An optical encoder has to sit true to an ankle axle, on a fork that was not made for it; this part goes between them. With the axle as centre and z up, the fork's flat face has a round recess of 22.6 mm H7, free to a depth of 1.5 mm above a bearing, and two M3 threads at 6.5 mm to each side, 17.5 mm up. An axle head 10.4 mm across comes up level with the face, and a 6 mm stub runs on from it into the encoder. The encoder's base is 2.5 mm thick and flat, 31 mm wide, and reaches 32 mm up. It has a centring shoulder of 12.7 mm, 1.3 mm long, and is held by two M2 × 6 screws on a 19.05 mm circle, level with the axle. Nothing may show beyond the base or stand up under it. Loads are only the encoder's weight and knocks; the number is 40 a year.

Centring is the whole job, so both fits are on one part. A spigot of 22.56 mm enters the fork's recess, and a 12.7 mm H7 bore takes the encoder's shoulder. They are milled in the same set-up with the holes, so they run true to each other. The spigot is 1.3 mm long, which keeps it 0.2 mm off the bearing, and the bore clears the axle's head by more than 1 mm all round.

The plate is 3 mm of 7075-T6. The M3 screws are countersunk 1.7 mm into it, so the base lies flat over their heads. The M2 threads fall within the spigot, where the metal is 4.3 mm thick. The screws go 3.5 mm in and can't reach the bearing.

The outline is a 12 mm radius below, carried up 24 mm wide to 22 mm above the axle. That is just enough to surround the four screws, and it stays hidden behind the base.

The model, in build123d:

```python
"""Encoder adapter. Its spigot sits in the fork's bearing recess, and its bore centres the encoder's base.

Drawn lying down: y is the brief's up, and z runs outward along the axle from the fork's face.
"""

from build123d import *

lead_in = 0.3
running_play = 0.04
clear = {2: 2.2, 2.5: 2.9, 3: 3.4, 4: 4.5, 5: 5.3}  # ISO 273 medium; M2 and M5 fine
fork_recess_d = 22.6
base_screws = [(x, 0) for x in (-19.05 / 2, 19.05 / 2)]  # the E5's two-hole circle
pilot_d, pilot_l = 12.7, 1.3  # for the aligning shoulder of the E5's base, option A
adapter_t, adapter_r, adapter_top, adapter_screws = 3, 12, 22, [(x, 17.5) for x in (-6.5, 6.5)]
sunk_head_d = 6.72  # ISO 10642 M3
HANG = (Align.CENTER, Align.CENTER, Align.MAX)


def outline(corners, plane=Plane.XY):
    """A polygon; a third number rounds its corner."""
    with BuildSketch(plane) as sketch:
        Polygon(*[c[:2] for c in corners], align=None)
        for x, y, radius in (c for c in corners if len(c) == 3):
            fillet(sketch.vertices().sort_by_distance((x, y, 0))[0], radius)
    return sketch.sketch


def rims(piece, d):
    """The round edges of a diameter, in their order along z."""
    return list(piece.edges().filter_by(GeomType.CIRCLE).filter_by(lambda edge: abs(edge.radius - d / 2) < 0.001).sort_by(Axis.Z))


def mouths(piece, d):
    """The first and the last edge of a bore along z."""
    return [rims(piece, d)[k] for k in (0, -1)]


def both_halves(corners):
    """The corners of one half, and their mirror image in x."""
    return corners + [(-x, *rest) for x, *rest in reversed(corners)]


def adapter_outline():
    with BuildSketch() as sketch:
        add(outline(both_halves([(adapter_r, 0), (adapter_r, adapter_top, 5)])))
        Circle(adapter_r)
    return sketch.sketch


with BuildPart() as adapter:
    extrude(adapter_outline(), amount=adapter_t)
    Cylinder((fork_recess_d - running_play) / 2, pilot_l, align=HANG)
    Hole(pilot_d / 2)  # H7
    chamfer(mouths(adapter, pilot_d)[1], lead_in)
    with Locations(*base_screws):
        Hole(1)  # M2
    with Locations(*[(x, y, adapter_t) for x, y in adapter_screws]):
        CounterSinkHole(clear[3] / 2, sunk_head_d / 2, counter_sink_angle=90)

result = adapter.part
```
